A glass inner door, 5 thick, is held between metal fittings at three places: two hinges and a latch. Your piece is the inner half of each clamp, on the warm, wet side of the glass.

Measure from the midpoint between the clamp's two holes in the pane. The holes are 34 apart vertically and lined with soft sleeves. M4 screws 14 long come from outside, through 9 of fitting, pads and glass. A 1 mm silicone pad lies between your piece and the pane. When the door is shut, the rubber sill of the chamber's mouth is 17 to one side.

The pane weighs 4.45 kg, and the top hinge pulls with about 26 N. The glass must not be stressed at a point. Sterilising reaches 180 °C, and people wipe this side with ethanol, so nothing sharp may stand proud. Plan for 6,000 a year.

The 14 mm screws have 5 mm left after the stack, so in a plate 5 mm thick their ends come flush, but only at nominal size. A 14 mm screw may be 0.35 mm over length, and the pads give a little when clamped, so an end can stand proud and catch a cloth. I keep the plate at 5 mm and ask the designer of the glass door, who sets the screws, for M4 × 12 instead. Their ends then lie 2 mm below the face. With a screw 0.35 mm over length and both pads squeezed to half, 1 mm in all, an end is still 0.65 mm below. The nominal 2 mm leaves 3 mm of M4 thread, four turns, still far more than 26 N needs, and no loose nuts inside the chamber.

A stiff, flat plate also spreads the clamping over the silicone pad. I make it 30 × 52. The width leaves 2 mm to the rubber sill when the door shuts, and the length puts 7 mm of metal beyond each screw.

Stainless 304 stands the humidity, the ethanol and 180 °C. The outline is laser cut with 3 mm corners, and the two holes are drilled and tapped. Tumbling takes the edges off, and passivating restores the surface after cutting. The plate is the same either way up, so one piece fits hinges and latch.

CAD program (FreeCAD, mm):

```python
"""Clamp plate."""

import FreeCAD as App
import Part
from FreeCAD import Vector

CLAMP_W = 30
CLAMP_H = 52
CLAMP_PITCH = 34
CLAMP_T = 5  # M4 x 12 screws end 2 below the inner face


def plate(w, h, t, r, places=(), d=4.5):
    part = Part.makeBox(w, h, t, Vector(-w / 2, -h / 2, 0))
    corners = [e for e in part.Edges if e.BoundBox.ZLength > t / 2]
    part = part.makeFillet(r, corners)
    for x, y in places:
        part = part.cut(Part.makeCylinder(d / 2, t, Vector(x, y, 0)))
    return part


t = CLAMP_T
d = 4

result = plate(CLAMP_W, CLAMP_H, t, 3, [(0, s * CLAMP_PITCH / 2) for s in (-1, 1)], d)
Part.show(result)
```
